- Purpose: closes the rear end of a reducer's worm bore and backs up the worm's rear bearing.
- Datum: the cap's joint face on the worm axis, z outward.
- Housing: 100 mm H7 bore; round recess 149 mm across, open at z = 18; four M10 threads on a 122 mm circle at 45°. A 3 mm O-ring lies in the mouth of the bore.
- Bearing cup, 100 mm outside: outer face at z = -10. It needs 0.18 mm of end play, cold. Inside a diameter of 78 mm the rollers turn, and nothing may touch them.
- The worm's tail turns at z = -8.
- A shim pack lies under the joint face.
- Thrust from the cup: 17.4 kN outward.
- Fitters remove it to change shims, with no room to pry at its edge.
- Oil up to 115 °C. Yearly need: 2,000.

The bearing's thrust arrives on a ring, so the cap is a flange with a hollow spigot. Cast iron, sand cast and turned, is stiff and cheap for this. Spigot and joint face are turned in one chucking to stay square.

The spigot is 9.82 mm long, which leaves the 0.18 mm of play. Its end bears between 88 and 97.9 mm diameter, about 1,450 mm², so 17.4 kN gives 12 MPa. The hollow leaves the worm's tail 16 mm of room and keeps a 10 mm floor. A 2 mm lead-in slides the spigot through the O-ring.

The flange is 148 mm across and 18 mm thick, flush with the housing. Counterbores sink the four M10 heads. Each screw carries 4.35 kN, or 75 MPa.

Since nobody can pry at the sunken edge, two M10 threads on the screw circle let two of the cap's own screws jack it out.

The part in OpenSCAD (millimetres):

```openscad
// Blind cap.

$fn = 96;

CUP_D = 100;
TAPER_W = 30;
CAP_M = 10;
CLEAR = 11;
COUNTERBORE = 18;
WORM_PLAY = 0.18;
SPIGOT_PLAY = 0.06;
FILLET = 3;
LEAD_IN = 2;
EDGE = 0.5;  // chamfer on the cut edges that a hand meets
END_X = 190;
SHOULDER_X = 132;
ABUTMENT_D = 90;
CUP_X = SHOULDER_X + TAPER_W;
CAP_D = 148;
CAP_T = 18;
CAP_CIRCLE = 122;
CAP_FLOOR = 10;
CAP_X = END_X - CAP_T;
CAP_SPIGOT_L = CAP_X - CUP_X - WORM_PLAY;
CAP_BOLTS = [45, 135, 225, 315];
CAP_JACKS = [0, 180];  // threads in which two of its screws jack the cap out
eps = 0.01;

// Corners (diameter, z) of a spigot from the joint face down, with a lead-in for its O-ring.
function spigot(bore, length) =
    let (d = bore - SPIGOT_PLAY)
    [[d, 0], [d, LEAD_IN - length], [d - LEAD_IN, -length]];

// Half section through corners (diameter, z).
module section(corners)
    polygon([for (c = corners) [c[0] / 2, c[1]]]);

// Full-width section of the tapered hollow, run on below the spigot's end.
module cap_hollow() {
    top = CAP_T - CAP_FLOOR;
    depth = top + CAP_SPIGOT_L;
    offset(r = FILLET, $fn = 64) offset(delta = -FILLET)
        polygon([
            [-ABUTMENT_D / 2, top - 2 * depth],
            [ABUTMENT_D / 2, top - 2 * depth],
            [ABUTMENT_D / 2 - 2, top],
            [2 - ABUTMENT_D / 2, top]
        ]);
}

// Hole from the top face down, with a chamfered mouth.
module chamfered_hole(d, depth) {
    translate([0, 0, CAP_T - depth])
        cylinder(d = d, h = depth + eps);
    translate([0, 0, CAP_T - EDGE])
        cylinder(r1 = d / 2, r2 = d / 2 + EDGE + eps, h = EDGE + eps);
}

difference() {
    rotate_extrude($fn = 192)
        difference() {
            section(concat(
                [[0, CAP_T], [CAP_D - 2, CAP_T], [CAP_D, CAP_T - 1], [CAP_D, EDGE], [CAP_D - 2 * EDGE, 0]],
                spigot(CUP_D, CAP_SPIGOT_L),
                [[0, -CAP_SPIGOT_L]]
            ));
            cap_hollow();
        }

    for (a = CAP_BOLTS)
        rotate([0, 0, a]) translate([CAP_CIRCLE / 2, 0, 0]) {
            translate([0, 0, -eps])
                cylinder(d = CLEAR, h = CAP_T);
            chamfered_hole(COUNTERBORE, CAP_M);
        }

    for (a = CAP_JACKS)
        rotate([0, 0, a]) translate([CAP_CIRCLE / 2, 0, 0])
            chamfered_hole(CAP_M, CAP_T + eps);
}
```
